- Function: backs the rubber end stop of a chain-driven shuttle, on a steel deck plate that is the datum.
- Buffer: 30 mm across, 20 mm long, with an M8 stud of 20 mm. Its axis lies level, 31 mm above the plate.
- Force: up to 6.4 kN along the buffer's axis, if the drive runs on against the stop.
- Room: at the tighter end of the shuttle's way, 36 mm wide between the bracket and the stay of the chain's idler, with the buffer's axis 16 mm from the stay; 49 mm high, under the moving chain.
- Coolant may stand on the plate.
- Production: 80 a year.

A short block, welded down, is the stiffest answer in so narrow a place. The force bends it at its foot with 6.4 kN x 31 mm = 198 N m. With 30 mm of width and 25 mm of thickness along the force, the foot has 3,125 mm³ and sees 63 MPa, about a quarter of S235's yield.

The other sizes come from the buffer. The block is as wide as the rubber, 30 mm, and rises 15 mm above its axis to 46 mm, so the whole face is backed. That leaves 3 mm under the chain. The M8 thread goes right through, and its 25 mm take the full stud.

It is sawn from 30 x 25 mm bar, then drilled and tapped once.

CAD program (CadQuery, mm):

```python
"""Buffer post. It stands on the deck plate at y = 0, and y points up; the buffer sits on the face at z = 0 and points to -z."""

import cadquery as cq

BUFFER = (30, 20)
BUFFER_Z = 31
BUFFER_POST = 25


def make_buffer_post():
    return (
        cq.Workplane("XY")
        .box(BUFFER[0], BUFFER_Z + BUFFER[0] / 2, BUFFER_POST, centered=(True, False, False))
        .faces(">Z")
        .workplane(origin=(0, BUFFER_Z, 0))
        .hole(8)  # M8
    )


result = make_buffer_post()
```
